A drone's landing leg stands between the flanges of a sheet-metal beam, and two cross pieces hold it there. Design the cross piece.

From the leg's axis outward: the leg is a tube of 19.05 mm with a 0.7 mm wall. A bonded sleeve over it measures 22.225 mm outside, with a 1.4 mm wall. The beam's flanges are 22.4 mm apart inside and 1.21 mm thick. All of them have 6.4 mm holes in line. The two cross pieces lie 32 mm apart along the leg.

When a student lands hard and drifting on one skid, 52 N acts across the leg, 494 mm below the upper piece. The leg must not rattle afterwards, although it starts with a small gap between the flanges. The tube must not be crushed. A mechanic changes legs with one hex key, reaching both outer sides. We need 1,200 a year.

Moments about the upper piece give the load on the lower one: 52 x 494/32 = 800 N, half at each flange. A plain M3 bolt would fit the 6.4 mm holes badly and press on the thin walls with its thread. A 6.35 mm pin, turned from 6061 bar, fills them. Once drawn in, each flange bears on it over 0.94 mm, short of the end's chamfer, and sees 400/(0.94 x 6.35) = 67 MPa.

The pin is drilled through and tapped M3, 8 mm deep from each end, so one hex key serves both sides. Its hollow section carries the 400 N in shear at 16 MPa.

Length does the rest. The flanges measure 24.82 mm over their outsides, and the pin is 24.5 mm. Screws with washers therefore pull the flanges in until they grip the sleeve, at 24.65 mm, before they can bottom on the pin. Chamfers of 0.2 mm help it through the holes.

The model, in CadQuery:

```python
"""Leg pin."""

import cadquery as cq

M3_CORE = 2.5
LEAD_IN = 0.4
DOWEL_D = 6.35
DOWEL_THREAD = 8
LEG_PIN_L = 24.5

length = LEG_PIN_L

dowel = (
    cq.Workplane("XY")
    .circle(DOWEL_D / 2)
    .extrude(length)
    .edges("%CIRCLE")
    .chamfer(LEAD_IN / 2)
    .faces(">Z")
    .workplane()
    .hole(M3_CORE)
)
for end in ("<Z", ">Z"):
    dowel = dowel.faces(end).workplane().hole(2 * 1.5, DOWEL_THREAD)  # M3

result = dowel
```
